Roof for a clean-air cabinet: it closes the blowers' suction space, holds two prefilter trays and carries the front cover's hinges.

Widths are from the centre line, depths from the hinge axis. The roof lies on flanges, sunk 1.5 mm between side panels 1457 mm apart, whose rear returns stand at 511. Each front post has a web from 645 to 646.5, ending at depth 40. The inner face of its front sheet stands 16.7 mm ahead of the hinge axis and meets the side panel in an inside radius of 18.5 mm.

Pilot holes, 3.3 mm: ±180 and ±540 at 47.9 and 471.5; ±659 at 104, 264 and 424. The front flange begins at 34; below depths 1 to 4, 20 mm is free.

Trays, 400 x 300 inside: centred ±300, depth 259. Hinges: ±460 and ±560, three 4.2 mm tapping screws each, 22 apart, at 11.5. Cover and gas springs load them with about 440 N together.

Wheels at ±612 carry 2 mm ropes and run 1 mm below the flanges' plane; the roof keeps the ropes in. Earth stud M6: 550, 364.

300 a year.

A sheet of 1.5 mm fills the recess flush with the side panels. DC01 is laser cut, folded, welded to the trays and powder coated, which needs no press tool at 300 a year.

The plate is 1456 mm wide, so it drops in with 0.5 mm at each side. At the front posts, slots 2.5 mm wide let the webs through, and the plate continues outside them to cover the posts.

The hinge screws sit 22 mm ahead of the nearest flange, where the sheet is unsupported. The front edge is therefore folded down 14 mm. Twelve 3.3 mm holes take the hinge screws, and each screw sees about 440 / 12 = 37 N.

Over the rope wheels the underside stays flat and unbroken: the 1 mm gap is half the rope's thickness, so a slack rope can't climb out.

Two openings of 400 x 300 mm match the trays, so the prefilters lift straight out. Fourteen 5.5 mm holes fix the roof, and a 6.5 mm hole takes the earth stud.

The part in build123d (millimetres):

```python
"""Roof. y = 0 lies 106 mm ahead of the hinge axis and y runs back; z = 0 is the plate's underside. front_y takes heights above the floor."""

from math import cos, radians, tan
from build123d import *

WIDTH, DEPTH, HEIGHT = 1460, 620, 1850
SHEET, BEND = 1.5, 1.5  # casing sheet, inside radius
CORNER = SHEET + BEND
PILOT = 3.3
CLEAR = 5.5
SIDES = (-1, 1)
BASE = 675
SLOPE, POST_Y = 5, -15  # lean of the front, and where it starts
POST_W, POST_D, POST_R = 85, 58, 20
INNER = WIDTH / 2 - POST_W
REAR_Y, BACK_Y = 590, DEPTH - SHEET
TOP = HEIGHT - SHEET  # under the roof
RIM = 14
WALL_D = 52
BLOWER_X = 300
PREFILTER, PREFILTER_Y = (396, 296, 20), 365
HINGE_X = (-560, -460, 460, 560)
HINGE_Y = 106
HINGE_HOLES, HINGE_ROW = (-22, 0, 22), 11.5
ROOF_EARTH = (550, 470)


def front_y(z, d=0):
    """y at height z, d behind the face of the posts."""
    return POST_Y + (z - BASE) * tan(radians(SLOPE)) + d / cos(radians(SLOPE))


ROOF_SCREW_X, ROOF_SCREW_Y, ROOF_SCREW_IN = (-540, -180, 180, 540), (210, 370, 530), 14
ROOF_SCREWS = [(x, y) for x in ROOF_SCREW_X for y in (front_y(TOP, WALL_D) + ROOF_SCREW_IN, REAR_Y + SHEET - ROOF_SCREW_IN)]
ROOF_SCREWS += [(s * (INNER + ROOF_SCREW_IN), y) for s in SIDES for y in ROOF_SCREW_Y]


def section(*points, radius=CORNER, t=SHEET):
    """Section of bent sheet; the metal lies to the left of the points."""
    with BuildSketch() as strip:
        with BuildLine():
            FilletPolyline(*points, radius=radius)
            offset(amount=t, side=Side.LEFT)
        make_face()
    return strip.sketch


def holes(places, d, plane=Plane.XY, depth=2 * CORNER):
    """Round holes through the sheet that lies at the plane."""
    with Locations(plane), Locations(*places):
        Cylinder(d / 2, depth, mode=Mode.SUBTRACT)


TRAY = (PREFILTER[0] + 4, PREFILTER[1] + 4)

edge, ear = WIDTH / 2 - SHEET - 0.5, front_y(HEIGHT, SHEET + 0.5)
with BuildPart() as roof:
    with BuildSketch():
        with Locations((0, ear)):
            Rectangle(2 * edge, BACK_Y - SHEET - 0.5 - ear, align=(Align.CENTER, Align.MIN))
        fillet(vertices().group_by(Axis.Y)[0], POST_R - 2)
        fillet(vertices().group_by(Axis.Y)[-1], 2)
        Rectangle(2 * (INNER + SHEET + 0.5), 2 * front_y(HEIGHT, POST_D + 1), mode=Mode.SUBTRACT)
        with Locations(*[(s * BLOWER_X, PREFILTER_Y) for s in SIDES]):
            Rectangle(*TRAY, mode=Mode.SUBTRACT)
    extrude(amount=SHEET)
    with BuildSketch(Plane.YZ):
        add(section((PREFILTER_Y - TRAY[1] / 2, SHEET), (HINGE_Y + 1, SHEET), (HINGE_Y + 1, SHEET - RIM)))
    extrude(amount=INNER - 0.5, both=True)
    holes(ROOF_SCREWS, CLEAR)
    holes([ROOF_EARTH], 6.5)
    holes([(u + x, HINGE_Y + HINGE_ROW) for u in HINGE_X for x in HINGE_HOLES], PILOT)

result = roof.part
```
